- Flexible gear of a strain wave reducer: held at the rear, toothed at the front.
- Datum: z from the flat housing floor.
- Housing: 70 H7 bore, eight M3 bolts on a 64 mm circle. A bearing ring, 51 mm bore, clamps it from z 2.4; two M3 screws hold it there, midway between bolts. Their heads, 5.5 mm wide, lie behind the brim from z 0 to -2, so the floor needs a pocket for each.
- Turning ring round the tube: 37 mm bore, from z 3.2.
- Rigid gear: 202 inner teeth, module 0.175, datum circle 35.49 mm, z 15.5 to 23.5. An arm's face lies at z 23.5.
- Oval ball bearing inside: 33.98 mm mean diameter, 6 wide, centred at z 20. It lifts the wall 0.175 mm at two opposite places and goes in from the front.
- Load: 54 N m at worst; 6,000 flexings a minute.
- Two teeth fewer than the rigid gear. The shop's hobs stop at module 0.2.
- 12,000 a year, greased.

The wall must bend with every half turn of the input and still carry 54 N m, so it is 42CrMo4, toughened to about 40 HRC, and thin. It is forged as a hat, turned and toothed while thick, heat treated, then ground from the inside to a straight 34 mm bore.

The tube is 0.22 mm, with a 0.18 band before the bend. Shear there is 54,000 / (2π × 17.09² × 0.18) = 163 MPa. The diaphragm thins from 0.34 to 0.20 midway and thickens to 0.29 at the brim. A 2 mm recess keeps it off the housing floor.

The 200 teeth run out over a 1.5 mm slope, so the gear shaper's cutter ends in free air. The lobes open the tube as a cone, about 0.175 in 17 mm, and the teeth fall away 1 in 100 in front of the balls to match.

The mouth widens to 34.2 mm to let the bearing in. The edge stops 0.2 mm short of the arm's face.

The model, in build123d:

```python
"""Flexspline."""

from math import asin, cos, pi, radians, sin
from build123d import *

BRIM_T = 2.4
OUTER_W = 14.1
STEP = 7.0
OUTER_FRONT = BRIM_T + OUTER_W
LENGTH = OUTER_FRONT + STEP
EDGE = 0.3  # edge break and lead-in
OUTER_D = 70.0
HOUSING_PCD = 64.0
HOUSING_HOLES = 8
BOLT_HOLE = 3.5
REAR_SCREWS = 2
OUTER_BORE = 51.0
MODULE, PRESSURE_ANGLE, SHIFT = 0.175, 12, 0.4  # the angle holds on the datum circle, where the two arcs of a flank meet
FLEX_TEETH = 200
FIRST_GAP = 180 / FLEX_TEETH  # on +x the flexspline has a tooth, and the circular spline a gap
FLEX_DATUM_D = MODULE * (FLEX_TEETH + 2 * SHIFT)
ADDENDUM = 0.7 * MODULE  # the teeth engage twice as deep
TIP_ARC, FOOT_ARC = 1.4 * MODULE, 1.6 * MODULE  # radii of a flank's convex and hollow part
BACKLASH = 0.001
FLEX_TIP_D = FLEX_DATUM_D + 2 * ADDENDUM
TOOTH_L, TOOTH_LEAD, TOOTH_RUNOUT = 6.5, 0.5, 1.5
TOOTH_TAPER = 1 / 100  # the lobes open the tube as a cone; in front of the balls its teeth fall away by the same slope
FLEX_BORE = 34.0
FLEX_FRONT = LENGTH - 0.2
FLEX_MOUTH_D, FLEX_MOUTH_L, FLEX_END_D = 34.2, 0.4, 34.6  # lead-in for the wave generator, and the end face's outside
TUBE_T, BAND_T, BAND_L, BAND_BLEND = 0.22, 0.18, 1.8, 0.6  # tube, and its thinned band before the bend
BEND_R = 1.4
RECESS_D, RECESS_DEPTH, RECESS_R = 48.0, 2.0, 0.6  # recess behind the diaphragm, bored 48 H7 so that it can serve as a rear pilot
DIAPHRAGM_T = (0.34, 0.2, 0.29)  # inner edge, middle, outer edge
RACE_W = 6.0
FITTED_Z = FLEX_FRONT - 0.3 - RACE_W / 2  # plane of the balls once the wave generator is in


def corners(section, *places):
    """The corners of a half section at the given (diameter, height)."""
    return [section.vertices().sort_by_distance((d / 2, z, 0))[0] for d, z in places]


def gap_arcs(teeth, datum_d, side):
    """The five arcs of the tooth gap on +x, each by three points, from just over one tip to the next.
    side is 1 for outer teeth, -1 for inner."""
    datum, lean = datum_d / 2, radians(PRESSURE_ANGLE)
    half = (pi * datum_d / teeth + BACKLASH) / 4

    def flank(radius, height):
        """(height over the datum, half width) along an arc that starts on the datum."""
        end = asin(sin(lean) + height / radius)
        return [(radius * (sin(a) - sin(lean)), half + radius * (cos(lean) - cos(a))) for a in (lean, (lean + end) / 2, end)], end

    tip, _ = flank(TIP_ARC, ADDENDUM + MODULE / 8)
    foot, slope = flank(-FOOT_ARC, -ADDENDUM)
    depth, width = foot[-1]
    one_side = [*tip[::-1], *foot[1:]]
    gap = [*((h, -w) for h, w in one_side), (depth - width * (1 - sin(slope)) / cos(slope), 0), *one_side[::-1]]
    points = [((datum + side * h) * cos(w / datum), (datum + side * h) * sin(w / datum)) for h, w in gap]
    return [points[k:k + 3] for k in range(0, len(points) - 1, 2)]


def gap_section(teeth, datum_d, side):
    arcs = gap_arcs(teeth, datum_d, side)
    with BuildSketch() as gap:
        with BuildLine():
            for arc in arcs:
                ThreePointArc(*arc)
            Line(arcs[-1][-1], arcs[0][0])
        make_face()
    return gap.sketch


def flexspline_wall():
    """The outside of the thin wall as (r, z), from the toothed end to the brim: tube, bend, diaphragm."""
    bore, bend_z, teeth_end = FLEX_BORE / 2, RECESS_DEPTH + BEND_R, FLEX_FRONT - TOOTH_L
    tip, teeth_front = FLEX_TIP_D / 2, FLEX_FRONT - TOOTH_LEAD
    tube = [(FLEX_END_D / 2, FLEX_FRONT), (tip - TOOTH_TAPER * (teeth_front - FITTED_Z), teeth_front), (tip, FITTED_Z), (tip, teeth_end),
            (bore + TUBE_T, teeth_end - TOOTH_RUNOUT), (bore + TUBE_T, bend_z + BAND_L + BAND_BLEND),
            (bore + BAND_T, bend_z + BAND_L)]
    inner, outer = bore + BEND_R, RECESS_D / 2 - RECESS_R
    diaphragm = [(r, RECESS_DEPTH + t) for r, t in zip((inner, (inner + outer) / 2, outer), DIAPHRAGM_T)]
    bend_r = BEND_R - BAND_T
    return tube + [(bore + BAND_T, diaphragm[0][1] + bend_r)], bend_r, diaphragm


def flexspline_gap():
    """The room between two teeth: straight behind the plane of the balls, sinking toward the mouth in front of it."""
    section = Pos(0, 0, FITTED_Z) * gap_section(FLEX_TEETH, FLEX_DATUM_D, 1)
    with BuildPart() as gap:
        extrude(section, amount=TOOTH_L, dir=(0, 0, -1))
        extrude(section, amount=TOOTH_L, dir=(-TOOTH_TAPER, 0, 1))
    return gap.part


tube, bend_r, diaphragm = flexspline_wall()
gap = flexspline_gap()
with BuildPart() as spline:
    with BuildSketch(Plane.XZ) as section:
        with BuildLine():
            Polyline(*tube)
            RadiusArc(tube[-1], diaphragm[0], -bend_r)
            ThreePointArc(*diaphragm)
            Polyline(diaphragm[-1], (OUTER_BORE / 2, BRIM_T), (OUTER_D / 2, BRIM_T), (OUTER_D / 2, 0), (RECESS_D / 2, 0),
                     (RECESS_D / 2, RECESS_DEPTH), (FLEX_BORE / 2, RECESS_DEPTH), (FLEX_BORE / 2, FLEX_FRONT - FLEX_MOUTH_L),
                     (FLEX_MOUTH_D / 2, FLEX_FRONT), tube[0])
        make_face()
        fillet(corners(section, (FLEX_BORE, RECESS_DEPTH)), BEND_R)
        fillet(corners(section, (RECESS_D, RECESS_DEPTH)), RECESS_R)
        chamfer(corners(section, (OUTER_D, 0), (OUTER_D, BRIM_T), (RECESS_D, 0)), EDGE)
    revolve(axis=Axis.Z)
    # Outer teeth
    with PolarLocations(0, FLEX_TEETH, FIRST_GAP):
        add(gap, mode=Mode.SUBTRACT)
    # Mounting holes, and those of the retaining screws
    with PolarLocations(HOUSING_PCD / 2, HOUSING_HOLES, 180 / HOUSING_HOLES):
        Hole(BOLT_HOLE / 2)
    with PolarLocations(HOUSING_PCD / 2, REAR_SCREWS):
        Hole(BOLT_HOLE / 2)

result = spline.part
```
